Thirty-six of these make one track of a toy robot, and the buyer joins them by hand, without tools or loose pins. We need 3.6 million a year.

Datum: the link's own pivot axis, at the middle of its width. The next pivot is 6.47 mm on. The wheels have 24 teeth, one link to two teeth. The teeth are 3.0 mm wide, and each wheel takes the pivots in round seats of 1.7 mm on a 12.5 mm radius, so links fold 30 degrees there. The lower wheels' axles stand 16 mm above the floor, and only the track may touch it.

The pivots run between two beams 8.2 mm apart, with 0.3 mm of side float. Further out, below the beams, 12 mm is free to each side. A held track pulls with 100 mN m / 12.5 mm = 8 N. Floors are dusty, and nothing is oiled.

Acetal springs well and needs no oil at such low loads, so the link can be its own hinge: a 1.6 mm bar at one end and two hooks at the other. The hooks' mouths are 1.3 mm, so they snap over the next bar and can be opened again. They lean 25 degrees, to clear the next tread on the way on. I estimate that 8 N opens them to 1.4 mm, still less than the bar; that is to be tested, as is the wear of acetal on acetal.

The cheeks stand 3.2 mm apart for the 3.0 mm teeth. The hooks sit outside the neighbour's cheeks, 7.4 mm over all, which leaves 0.4 mm to each beam and covers the float.

The tread's face lies 3.5 mm outside the bar: 12.5 + 3.5 = 16, the axle's height. It is 21 mm wide, 4.8 long and 0.9 thick, with five holes. Two ribs under each wing carry its load into the cheeks and hooks.

At millions a year it must leave the mould finished. Two slides form the hooks' bores. The mould's halves meet between bar and tread. With a straight edge on the tread that face would lean only 0.03 mm in 2.6 mm, or 0.7 degrees, and at these numbers they would scrape each other worn. So the edge of tread and ribs beside the bar stands back 0.2 mm over the middle 8 mm, which gives 0.23 mm in 2.6 mm, or 5 degrees. At the other edge the hook arms lean by 5 degrees too.

Square walls would drag on the steel, so the cheeks, hook arms and ribs thin by 0.5 degrees a side away from the tread. The cheeks' round ends and the hooks stand out past the tread's edges, so the tread's half of the mould forms them down to the pivot axes; that part of them thins the other way, by as much. This takes about 5% of the hooks' 1.2 mm thickness, and adds as much to the 0.1 mm that 8 N opens them: still 1.4 mm.

The part in CadQuery (millimetres):

```python
"""Track link. The bar lies on the origin, the hooks one pitch along x, and the tread outward along z."""

import math
import cadquery as cq

IDLER_X, IDLER_Z = 32.0, 16.0
DRIVE_X, DRIVE_Z = -8.0, 48.0
SPROCKET_TEETH = 24
LINKS = 36
WHEELS = [(-IDLER_X, IDLER_Z), (IDLER_X, IDLER_Z), (DRIVE_X, DRIVE_Z)]
LINK_PITCH = sum(math.dist(WHEELS[k - 1], WHEELS[k]) for k in range(3)) / (LINKS - SPROCKET_TEETH / 2)
LINK_BAR, HOOK_BORE, HOOK_D, HOOK_MOUTH = 1.6, 1.8, 3.6, 1.3    # a hook springs over the bar, and can be opened again
HOOK_X = LINK_PITCH - 0.08      # takes back the hook's play: the chain has 1 mm of slack, too little to lift over the teeth
HOOK_LEAN = 25.0                # the mouth leans so that a hook clears the next tread on its way on
CHEEK_IN, CHEEK_T, CHEEK_OUT, HOOK_T = 1.6, 0.8, 2.5, 1.2       # the hooks bear a stalled drive, and pass between the beams
TREAD_W, TREAD_L, TREAD_TOP, TREAD_T = 21.0, 4.8, 3.5, 0.9
TREAD_HOLE, TREAD_HOLES, TREAD_RIB, RIB_T = 3.0, 5, 1.3, 0.9
EDGE_BACK, EDGE_W = 0.2, 8.0    # beside the bar the tread's edge stands back, so that the mould's halves meet there on a slope
DRAFT, SHUT_OFF = 0.5, 5.0      # of a wall, and of steel that shuts on steel
SLANT = math.tan(math.radians(DRAFT))


def post(x0, x1, foot):
    """The side view of a wall under the tread, narrowing by the draft to its foot."""
    lean = (under - foot) * SLANT
    return cq.Workplane("XZ").polyline([(x0, under), (x0 + lean, foot), (x1 - lean, foot), (x1, under)]).close()


def wall(side_view, y0, y1, beyond=False):
    """A side view drawn across from -y0 to -y1. It thins by the draft away from the tread; beyond the tread's edges, both ways from the pivot axes."""
    ends = [(z, under + abs(z)) for z in (2, 0, -2)] if beyond else [(under, 0), (-2, under + 2)]
    section = (
        cq.Workplane("YZ", origin=(-LINK_PITCH, 0, 0))
        .polyline([(run * SLANT - y1, z) for z, run in ends] + [(-run * SLANT - y0, z) for z, run in ends[::-1]])
        .close()
        .extrude(3 * LINK_PITCH)
    )
    return side_view.extrude(TREAD_W).intersect(section)


TREAD_X = (LINK_PITCH - TREAD_L) / 2, (LINK_PITCH + TREAD_L) / 2

(x0, x1), under, knee = TREAD_X, TREAD_TOP - TREAD_T, (2.2, 3.6)
edge, foot = x0 + EDGE_BACK, under - TREAD_RIB
lean, shut = (under + 1) * SLANT, (under + 1) * math.tan(math.radians(SHUT_OFF))
cheek = (
    cq.Workplane("XZ")
    .polyline([(0.2, -1.37), (knee[1] - lean, -1), (knee[1], under), (edge, under), (x0, 0)])
    .close()
)
cheek_end = cq.Workplane("XZ").circle(1.4)
arm = (
    cq.Workplane("XZ")
    .polyline([(knee[0] + lean, -1), (x1 + shut, -1), (x1, under), (knee[0], under)])
    .close()
)
hook = cq.Workplane("XZ", origin=(HOOK_X, 0, 0)).circle(HOOK_D / 2)
mouth = (
    cq.Workplane("XZ", origin=(HOOK_X, 0, 0))
    .transformed(rotate=(0, 0, HOOK_LEAN))
    .polyline([(-HOOK_MOUTH / 2, 0), (-HOOK_MOUTH / 2, -1), (-0.9, -2), (0.9, -2), (HOOK_MOUTH / 2, -1), (HOOK_MOUTH / 2, 0)])
    .close()
    .extrude(TREAD_W / 2)
)
bore = cq.Workplane("XZ", origin=(HOOK_X, 0, 0)).circle(HOOK_BORE / 2).extrude(TREAD_W / 2).union(mouth)
bevel = (
    cq.Workplane("XZ")
    .polyline([(0, under), (0, foot), (x0 + TREAD_RIB * math.tan(math.radians(HOOK_LEAN)), foot), (edge, under)])
    .close()
    .extrude(EDGE_W / 2)
)
tread = (
    cq.Workplane("XY", origin=(LINK_PITCH / 2, 0, under))
    .rect(TREAD_L, TREAD_W)
    .rarray(1, TREAD_W / TREAD_HOLES - 0.1, 1, TREAD_HOLES)
    .circle(TREAD_HOLE / 2 - 0.05)
    .extrude(TREAD_T)
    .cut(cq.Workplane("XY", origin=(x0, 0, under)).rect(2 * EDGE_BACK, EDGE_W).extrude(TREAD_T))
)
bar = cq.Workplane("XZ").circle(LINK_BAR / 2).extrude(CHEEK_OUT + HOOK_T, both=True)

result = (
    # each wing has a rib that runs into the cheek and one that runs into the hook's arm; the first stands back beside the bar, and is bevelled where the neighbour's hook comes on
    wall(post(x0, x0 + RIB_T, foot), CHEEK_IN + CHEEK_T - 0.1, TREAD_W / 2)
    .cut(bevel)
    .union(wall(post(x1 - RIB_T, x1, foot), CHEEK_OUT + HOOK_T - 0.1, TREAD_W / 2))
    # the cheek and the hook's arm under the tread, and their round ends beyond its edges
    .union(wall(cheek, CHEEK_IN, CHEEK_IN + CHEEK_T))
    .union(wall(cheek_end, CHEEK_IN, CHEEK_IN + CHEEK_T, beyond=True))
    .union(wall(arm, CHEEK_OUT, CHEEK_OUT + HOOK_T))
    .union(wall(hook, CHEEK_OUT, CHEEK_OUT + HOOK_T, beyond=True))
    .cut(bore)
    .union(wall(post(*knee, -1), CHEEK_IN + 0.1, CHEEK_OUT + 0.1))
    .mirror("XZ", union=True)
    .union(tread)
    .union(bar)
)
```
